On the side of a robot's turning column, a thin sensor lead comes out of an 8 mm hole and is led on by a holder that stands out from the column; this part carries the holder and guides the lead to it. In mm from the robot's vertical axis, its mid-plane and the floor (along, out, up), M4 threads in 12 mm spot faces lie at (±12, 110, 280) and (-5, 120, 347), the lead's hole is at (9, 117, 331), and the holder's foot, held by one 3.5 mm tapping screw, belongs at (9, 135, 347). The casting bulges outward from 113 mm at height 275 to 125 mm at height 400, a fixed guard ring below ends at height 263, the lead pulls with a few newtons, and 150 are needed a year.

Three screw seats at two depths on a curved casting suggest a flat plate on posts. The plate is 6 mm thick and starts 124 mm out, clear of the bulge behind it. Two posts reach 14 mm back to the lower seats and one 4 mm to the upper; at 11 mm across they fit the 12 mm spot faces.

A 19 mm boss brings the holder's foot out to 135 mm. Its 2.8 mm pilot hole gives the tapping screw 11 mm of plastic to bite. An 8 mm hole, 16 mm below, lines up with the column's, so the lead runs straight through to the holder.

The plate's lower edge is at height 272, some 9 mm above the fixed ring. Its outer edges have a 1 mm chamfer. PA12 printed from powder forms plate, posts and boss in one piece without supports, and is tough enough for the odd knock.

The part in CadQuery (millimetres):

```python
"""Column bracket, placed from the robot's axis, mid-plane and floor: x is along, z is up, and out is -y."""

import cadquery as cq

BRACKET_HOLDER = (9, -135, 347)
BRACKET_Y = -124
BRACKET_WALL = 6
CLEAR = {3: 3.4, 4: 4.5, 5: 5.5, 6: 6.6, 8: 9, 10: 11}

BRACKET_TAPS = [(-12, -110, 280), (12, -110, 280)]
BRACKET_TOP_TAP = (-5, -120, BRACKET_HOLDER[2])

x, y, z = BRACKET_HOLDER
corners = [(-54, 274, 9), (27, 272, 9), (20, 298, 20), (40, 367, 18), (-16, 371, 26)]

# Wall
part = (
    cq.Workplane("XZ", origin=(0, BRACKET_Y, 0))
    .polyline([c[:2] for c in corners])
    .close()
    .extrude(BRACKET_WALL)
)
for cx, cz, radius in corners:
    corner = cq.selectors.NearestToPointSelector((cx, BRACKET_Y - BRACKET_WALL / 2, cz))
    part = part.edges("|Y").edges(corner).fillet(radius)
part = part.faces("<Y").edges().chamfer(1)

# Standoffs and the holder's boss
for tap in [*BRACKET_TAPS, BRACKET_TOP_TAP]:
    standoff = tap[1] - BRACKET_Y
    part = part.union(cq.Workplane("XZ", origin=tap).circle(11 / 2).extrude(standoff))
part = part.union(cq.Workplane("XZ", origin=BRACKET_HOLDER).circle(19 / 2).extrude(-8))

# Holes for the holder
part = part.cut(cq.Workplane("XZ", origin=BRACKET_HOLDER).circle(2.8 / 2).extrude(-15))
part = part.cut(cq.Workplane("XZ", origin=(x, y, z - 16)).circle(8 / 2).extrude(-15))

# Clearance holes through the standoffs and the wall
screws = [(px, pz) for px, _, pz in [*BRACKET_TAPS, BRACKET_TOP_TAP]]
part = part.cut(
    cq.Workplane("XZ", origin=(0, y, 0)).pushPoints(screws).circle(CLEAR[4] / 2).extrude(-30)
)

result = part
```
